A servo motor's rotor core is built from sheets on a shaft and carries surface magnets.

- Core: 108 mm long, in three equal packs. Shaft seat: 22.08 mm.
- Magnets: eight per pack, glued on, inner radius 19.7 mm, each spanning 37° of its 45° pitch. They need locating while the glue cures.
- The stator has twelve teeth, so cogging repeats every 15°. The packs must be set 5° apart, without a special fixture.
- Peak torque of the whole rotor: 28.3 N m. Keep inertia low.
- The end plates beside the core have a recess 0.6 mm deep, out to 34.5 mm diameter.
- Sheets needed: 216,000 a year.

The magnets' field stands nearly still in the rotor, so plain DC01 sheet of 1.5 mm will do; 24 sheets make a pack of 36 mm. At 216,000 a year a progressive die pays. It also presses nine interlocks, 2.5 mm across and 0.5 mm high, that join the sheets into packs. The end plates' recess clears these pegs.

Nine holes of 4 mm on a 30.6 mm circle lighten the core and set the skew. Turning a pack by one hole is 40°. Against the 45° magnet pitch that is a 5° shift, so a pin through the holes is enough. The holes leave 2.3 mm of steel to the bore and 2.4 mm to the rim.

Eight nibs, 2.4 mm wide and 1 mm high, stand in the gaps between the magnets. The 22 mm bore is a press fit. One sheet passes on 0.4 N m at peak, which needs only about 3 MPa on the shaft.

CAD program (CadQuery, mm):

```python
"""Rotor sheet."""

import cadquery as cq

seat_d = 22
poles = 8
rotor_sheet = 1.5
core_d = 39.4
nib_width, nib_height, light_circle, light_hole = 2.4, 1, 30.6, 4
peg_d = 2.5
peg_height = 0.5
light_count = 9  # each pack stands one hole, 40 degrees, past the last: a skew of 5 degrees, a third of the cogging's period

sheet = (
    cq.Workplane("XY")
    .circle(core_d / 2)
    .circle(seat_d / 2)
    .polarArray(light_circle / 2, 0, 360, light_count)
    .circle(light_hole / 2)
    .extrude(rotor_sheet)
)

# nibs that space the magnets
nibs = (
    cq.Workplane("XY")
    .polarArray(core_d / 2, 180 / poles, 360, poles)
    .rect(2 * nib_height, nib_width)
    .extrude(rotor_sheet)
    .edges("|Z")
    .fillet(0.6)
)

# interlocks: a pit below, a peg above
pits = (
    cq.Workplane("XY")
    .polarArray(light_circle / 2, 180 / light_count, 360, light_count)
    .circle(peg_d / 2)
    .extrude(peg_height)
)
pegs = pits.translate((0, 0, rotor_sheet))

result = sheet.union(nibs).union(pegs).cut(pits)
```
